A care robot's screen head turns 60° each way on this upright shaft, driven by a gear at its foot. Heights in mm from the lower end; 200 are needed a year.

- Gear: bore 18, height 0 to 24, with a 3×3×12 key centred at 8 and an M4 set screw at 17.5, a quarter turn from the key, whose 2.5 mm point also carries the gear.
- Above it: wave washer and spacer, up to 61.5.
- Bearings: bore 20, at 61.5 to 68.5 and 86.5 to 93.5. The shaft drops in from above and rests on the upper one.
- A retaining ring, bore 27.2, lies round the shaft just above 93.5.
- Head bracket: flat underside at 139.5, centring hole 17.2, four 3.4 holes on a 24 circle, with the key pointing midway between two of them, so that the head faces right for the gear's end stops.
- Two lugs, 31.6 apart, flank the top 10 mm.
- A 6.4 mm cable bundle runs through and twists.
- Loads: 2.7 N m drive torque; 5 N sideways at 253.

Everything below the head has to slide on from underneath, so up to the bracket the diameters only grow: 18 mm for the gear, 20 for the bearings, a 23.5 collar and a 30 mm head. The collar's lower face is the shoulder on the upper bearing, and it passes the retaining ring with 1.85 mm to spare all round.

A 12 mm bore leaves the cable bundle room to twist. Under the keyway, where the wall is 1.2 mm, 2.7 N m gives about 6 MPa in torsion, and the key presses its slot with roughly 19 MPa. The 5 N press bends it with about 1 MPa. Turned 6061-T6 is ample.

The head is 14 mm high, for four M3 threads 7.5 mm deep, and fits between the lugs. A 17 mm spigot centres the bracket, so the screws only clamp. A 2.7 mm cross hole takes the set screw's point. Both ends of the bore are chamfered where the cables pass.

CAD program (OpenSCAD, mm):

```openscad
// Neck shaft. Hollow, for the head's cables; z = 0 at its lower end.

$fn = 96;
eps = 0.01;

HORN_TOP = 5.5;
SHEET = 2;
DECK_TOP = 76;
HANGER = 30;
SERVO_TOP = DECK_TOP - HANGER - SHEET;
GEAR_Z = SERVO_TOP + HORN_TOP - 1;
HUB_H = 24;
STOP_PIN_H = 17.5;
BEARING_W = 7;
BEARING_SPAN = 25;
GEAR_BORE = 18;
GEAR_SEAT = GEAR_BORE - 0.03;
KEY_W = 3;
KEY_L = 12;
KEY_Z = 8;
KEYWAY_FLOOR = 7.2;
DOG_HOLE = 2.7;
BLOCK_SEAT = 34;
PILOT_H = 1.8;
LOW_BEARING_Z = DECK_TOP + BLOCK_SEAT;
CLIP_Z = LOW_BEARING_Z + BEARING_SPAN + BEARING_W;
SHAFT_D = 19.99;
SHAFT_BORE = 12;
SHAFT_COLLAR = 23.5;
SHAFT_HEAD = 30;
SHAFT_HEAD_H = 14;
SHAFT_PCD = 24;
SHAFT_PILOT = 17;
SHAFT_TOP = 188;
TAP_DEPTH = 7.5;

seat = GEAR_SEAT / 2;
r = SHAFT_D / 2;
bore = SHAFT_BORE / 2;
collar = SHAFT_COLLAR / 2;
head = SHAFT_HEAD / 2;
pilot = SHAFT_PILOT / 2;
shoulder = CLIP_Z - GEAR_Z;
top = SHAFT_TOP - GEAR_Z;

module circle_of(pcd, count = 4, start = 45) {
    for (k = [0 : count - 1])
        rotate(start + 360 * k / count)
            translate([pcd / 2, 0, 0])
                children();
}

// Revolves a half section of [radius, z] about z.
module turned(profile) {
    rotate_extrude()
        polygon(profile);
}

module slot(length, width) {
    hull()
        for (y = [-1, 1])
            translate([0, y * (length - width) / 2])
                circle(d = width);
}

module shaft() {
    difference() {
        turned([
            [bore + 0.5, 0], [seat - 0.5, 0], [seat, 0.5], [seat, HUB_H],
            [r - 0.3, HUB_H], [r, HUB_H + 0.3],
            [r, shoulder], [collar, shoulder],
            [collar, top - SHAFT_HEAD_H], [head - 0.5, top - SHAFT_HEAD_H],
            [head, top - SHAFT_HEAD_H + 0.5], [head, top],
            [pilot, top], [pilot, top + PILOT_H - 0.3], [pilot - 0.3, top + PILOT_H],
            [bore + 0.5, top + PILOT_H], [bore, top + PILOT_H - 0.5], [bore, 0.5]
        ]);

        circle_of(SHAFT_PCD) {
            translate([0, 0, top - TAP_DEPTH])
                cylinder(d = 3, h = TAP_DEPTH + eps);
            translate([0, 0, top - TAP_DEPTH - 2])
                cylinder(d = 2.5, h = 2 + eps);
        }

        translate([0, 0, STOP_PIN_H])
            rotate([-90, 0, 0])
                cylinder(d = DOG_HOLE, h = r);

        translate([KEYWAY_FLOOR, 0, KEY_Z])
            rotate([90, 0, 90])
                linear_extrude(KEY_W)
                    slot(KEY_L + 0.2, KEY_W);
    }
}

shaft();
```
